A knocked prosthetic finger folds out of the way and must then open by itself. Design the spring that opens it.

- It sits on a round post 5.3 mm across and 2.8 mm long, between a side plate and a moving strut that are 3.1 mm apart.
- Datum: the post's axis, x toward the fingertip, z toward the palm side.
- One end reacts on a flat floor at z = -3.7.
- The other end pushes a 2 mm pin. The pin rests at (-0.5, 8.3) and moves to (5.5, 5.4) when the finger is folded.
- Torque about the post: at least 7 Nmm at rest.
- The finger folds many times in its life, and sweat gets in.
- Needed: 4,000 a year.

A torsion spring suits a post with a floor on one side and a pin on the other, because it needs no hooks or extra seats. It is coiled from 0.5 mm stainless spring wire, grade 301, which withstands sweat.

As fitted, the coil has a mean radius of 3.2 mm, so its inside is 5.9 mm and keeps 0.3 mm off the post, and about 0.2 mm when folding winds it tighter. Its 4.3 turns at a pitch of 0.54 mm are 2.8 mm wide over the wire, inside the 3.1 mm available.

Its rate is about 6.2 Nmm per radian, legs included. Wound up by 70 degrees when fitted, it gives about 7.5 Nmm. Folding winds it by a further 52 degrees, to 13.2 Nmm. The wire then has 32 × 13.2 / (π × 0.5³) = 1,080 MPa, which is high, so the spring is stress relieved after coiling.

The legs are 6 mm long to the floor and 9 mm to the pin. The longer one stays on the pin over its whole path.

The program draws the spring free, which is the shape to coil. Coiled to its fitted shape it would give no torque at rest, 7 Nmm too little. So the free coil has 4.13 turns at a mean radius of 3.2 × 4.32 / 4.13 = 3.35 mm, and its longer leg stands 70 degrees back from its place on the pin, away from the fingertip. Its pitch is wider in the same proportion, 0.56 mm, so that the turns still clear each other by 0.02 mm when the finger is folded.

The part in CadQuery (millimetres):

```python
"""Return spring. Opens the finger with 7.5 Nmm, over twice what its weight asks; folded, 13 Nmm and 1080 MPa. Stress relieved at 350 C.
Drawn free, the shape to coil; fitting winds it up by 70 degrees.
Origin: the knuckle's axis, in the finger's middle plane; the post's axis lies at x = 11.0, z = -0.8."""

import math
import cadquery as cq

PIN_D = 2.0
DRIVE_PIN = (10.5, 7.5)
SPRING_POST = (11.0, -0.8)
SHELL_FLOOR = -4.5
COIL_WIRE = 0.5
COIL_R = 3.2
COIL_TURNS = 4
COIL_PITCH = 0.54
COIL_Y = 1.25
COIL_LEGS = (6.0, 9.0)
COIL_PRELOAD = 70  # degrees that fitting winds it up; radius, turns and pitch above are as fitted, and 0 here draws it so


def polar(r, angle, about=(0, 0)):
    return about[0] + r * math.cos(math.radians(angle)), about[1] + r * math.sin(math.radians(angle))


def coil_angles():
    """Where the return spring's legs leave its coil: one stands on the shell's floor, one leans on the drive pin."""
    reach = (SHELL_FLOOR + COIL_WIRE / 2 - SPRING_POST[1]) / math.hypot(COIL_R, COIL_LEGS[0])
    first = math.degrees(math.asin(reach) - math.atan2(COIL_LEGS[0], COIL_R))
    dx, dz = DRIVE_PIN[0] - SPRING_POST[0], DRIVE_PIN[1] - SPRING_POST[1]
    last = math.degrees(math.atan2(dz, dx) + math.acos((COIL_R + (PIN_D + COIL_WIRE) / 2) / math.hypot(dx, dz)))
    return first, (first - last) % 360 + 360 * COIL_TURNS


def spring_path():
    """The free shape: the fitted coil's wire and width, with the preload let out."""
    first, fitted_angle = coil_angles()
    sweep_angle = fitted_angle - COIL_PRELOAD
    free_r = COIL_R * fitted_angle / sweep_angle
    steps = round(sweep_angle / 30)
    points, ways = [], []
    for k in range(steps + 1):
        x, z = polar(free_r, first - sweep_angle * k / steps, SPRING_POST)
        points.append(cq.Vector(x, COIL_Y + COIL_PITCH * fitted_angle / 360 * k / steps, z))
    for angle in (first, first - sweep_angle):
        x, z = polar(1, angle - 90)
        ways.append(cq.Vector(x, 0, z))
    return [
        cq.Edge.makeLine(points[0] - ways[0] * COIL_LEGS[0], points[0]),
        cq.Edge.makeSpline(points, tangents=ways, scale=False),
        cq.Edge.makeLine(points[-1], points[-1] + ways[1] * COIL_LEGS[1]),
    ]


edges = spring_path()
path = cq.Wire.assembleEdges(edges)
spring = (
    cq.Workplane(cq.Plane(origin=edges[0].startPoint(), normal=edges[0].tangentAt(0)))
    .circle(COIL_WIRE / 2)
    .sweep(path, transition="transformed")
)

result = spring
```
